A crane lifts our floating robot by one eye above its deck. Two mirrored plates, welded back to back on the centre plane, form the bail; this is the right one, seen from ahead.

Measure from the eye's centre. The bail stands on two foot plates whose tops lie 75 mm below it: the front one reaches from 183 to 231 mm forward and 53 sideways, the rear one from 75 to 115 aft and 36 sideways. Keep clear of screw heads. In front they lie up to 19 mm from the centre plane and again from 39; at the rear, from 24 to 32. The eye takes an 8 mm rope or a small hook. The pair carries 1,000 N. Salt air and spray; 30 a year.

The plate bridges from foot to foot, so it works as a beam with the eye's pull between its ends. I cut it from 4 mm aluminium 5052 and make the middle 30 mm high.

The front foot takes about 320 N. Just ahead of the eye the moment is 320 × 186 mm, half of it in each plate; over 4 × 30² / 6 = 600 mm³ that is 50 MPa. Beside a weld 5052 is annealed: it typically yields near 90, but only 65 is sure. A middle 25 mm high would have 417 mm³ and bear 71 MPa, 6 over at full load.

Each leg is bent outward, 8° in front and 13° behind. This brings the toes down between the screw heads and gives the pair a spread stance. The toes are 28 mm long for their welds. The eye has a 20 mm hole with 9 mm of metal round it, and the two plates together make it 8 mm thick, kinder to a rope than one sheet. A square rim would chafe a loaded rope, so I round the hole's rim on the outer face to a radius of 2 mm.

The model, in FreeCAD:

```python
"""Right bail plate. The eye's centre lies at x = 0, y = 24, z = 463; +x points outward, +y aft and +z up."""

import FreeCAD as App
import Part
from FreeCAD import Vector
from math import cos, radians, sin, sqrt, tan

HEIGHT = 382
LID_T = 2
DECK = HEIGHT + LID_T
BEAM_TOP = 384
BAIL_T, BAIL_FROM, BAIL_TO, BAIL_LOW, BAIL_HIGH, EYE_Y, EYE_Z, EYE_R, EYE_HOLE = 4, -15, 60, 424, 454, 24, 463, 19, 20
EYE_ROUND = 2  # on the hole's outer rim, where the rope bends
BAIL_SPREAD, BAIL_REACH, BAIL_KNEE, BAIL_TOE = (8, 13), (182, 76), (409, 416), 28  # front leg, rear leg
FOOT_T = 4
SIDES = (-1, 1)


def rounded(corners):
    """Face within a closed line of (corner, radius) pairs; radius 0 leaves the corner sharp."""
    bends = []
    for (before, _), (p, r), (after, _) in zip(corners[-1:] + corners[:-1], corners, corners[1:] + corners[:1]):
        if r == 0:
            bends.append((p, None, p))
            continue
        a, b = (before - p).normalize(), (after - p).normalize()
        half = a.getAngle(b) / 2
        middle = p + (a + b).normalize() * (r / sin(half) - r)
        bends.append((p + a * (r / tan(half)), middle, p + b * (r / tan(half))))
    edges = []
    for (start, middle, end), (following, _, _) in zip(bends, bends[1:] + bends[:1]):
        if middle is not None:
            edges.append(Part.Arc(start, middle, end).toShape())
        edges.append(Part.makeLine(end, following))
    return Part.Face(Part.Wire(edges))


def beside(corners, by):
    """The line that runs beside an open line of corners, to its left."""
    ways = [(b - a).normalize() for a, b in zip(corners, corners[1:])]
    lefts = [Vector(-w.y, w.x, 0) for w in [ways[0], *ways, ways[-1]]]
    return [p + (a + b) * (by / (1 + a.dot(b))) for p, a, b in zip(corners, lefts, lefts[1:])]


def strip(corners, t, r=None):
    """Section of a bent sheet: one face runs through the corners, the metal lies to its left, and each bend has the inner radius r."""
    r, other = r or t, beside(corners, t)
    near, far = [0] * len(corners), [0] * len(corners)
    for i, (a, b, c) in enumerate(zip(corners, corners[1:], corners[2:]), 1):
        left = (b - a).cross(c - b).z > 0
        near[i], far[i] = (r + t, r) if left else (r, r + t)
    return rounded(list(zip(corners, near)) + list(zip(other, far))[::-1])


side = 1

land, soles = 3, (BEAM_TOP + FOOT_T, DECK + FOOT_T)
roots = [Vector(0, BAIL_FROM, 0), Vector(0, BAIL_TO, 0)]
ways = [Vector(side * sin(radians(spread)), end * cos(radians(spread)), 0) for spread, end in zip(BAIL_SPREAD, SIDES)]
line = [roots[0] + ways[0] * BAIL_REACH[0], *roots, roots[1] + ways[1] * BAIL_REACH[1]]

# Eye
x = -2 * BAIL_T
fore, aft = EYE_Y - EYE_R, EYE_Y + EYE_R
bend = 8
mid = bend * (1 - sqrt(0.5))
low_line = Part.makePolygon([
    Vector(x, fore - bend, BAIL_HIGH),
    Vector(x, BAIL_FROM - land, BAIL_HIGH),
    Vector(x, BAIL_FROM - land, BAIL_LOW),
    Vector(x, BAIL_TO + land, BAIL_LOW),
    Vector(x, BAIL_TO + land, BAIL_HIGH),
    Vector(x, aft + bend, BAIL_HIGH),
])
outline = Part.Wire([
    *low_line.Edges,
    Part.Arc(Vector(x, aft + bend, BAIL_HIGH), Vector(x, aft + mid, BAIL_HIGH + mid), Vector(x, aft, BAIL_HIGH + bend)).toShape(),
    Part.makeLine(Vector(x, aft, BAIL_HIGH + bend), Vector(x, aft, EYE_Z)),
    Part.Arc(Vector(x, aft, EYE_Z), Vector(x, EYE_Y, EYE_Z + EYE_R), Vector(x, fore, EYE_Z)).toShape(),
    Part.makeLine(Vector(x, fore, EYE_Z), Vector(x, fore, BAIL_HIGH + bend)),
    Part.Arc(Vector(x, fore, BAIL_HIGH + bend), Vector(x, fore - mid, BAIL_HIGH + mid), Vector(x, fore - bend, BAIL_HIGH)).toShape(),
])
eye = Part.Face(outline).extrude(Vector(4 * BAIL_T, 0, 0))
eye = eye.cut(Part.makeCylinder(EYE_HOLE / 2, 4 * BAIL_T, Vector(x, EYE_Y, EYE_Z), Vector(1, 0, 0)))

# Legs
legs = []
for root, way, reach, knee, sole in zip(roots, ways, BAIL_REACH, BAIL_KNEE, soles):
    heel = reach - BAIL_TOE
    across = way.cross(Vector(0, 0, 1)) * (2 * BAIL_T)
    corners = [
        (0, BAIL_LOW, 0),
        (2 * land, BAIL_LOW, 0),
        (heel, knee - 13, 6),
        (heel, sole, 0),
        (reach, sole, 0),
        (reach, knee, 6),
        (2 * land, BAIL_HIGH, 0),
        (0, BAIL_HIGH, 0),
    ]
    leg = rounded([(root + way * u + Vector(0, 0, z) - across, r) for u, z, r in corners])
    legs.append(leg.extrude(across * 2))

# Bent sheet, cut to the outlines of the eye and the legs
sheet = strip(line[::-side], BAIL_T).extrude(Vector(0, 0, EYE_Z + 2 * EYE_R))
plate = eye.multiFuse(legs).removeSplitter().common(sheet).removeSplitter()

rim = [
    e for e in plate.Edges
    if isinstance(e.Curve, Part.Circle)
    and abs(e.Curve.Radius - EYE_HOLE / 2) < 0.01
    and abs(e.CenterOfMass.x - side * BAIL_T) < 0.01
]
plate = plate.makeFillet(EYE_ROUND, rim)

result = plate
Part.show(result)
```
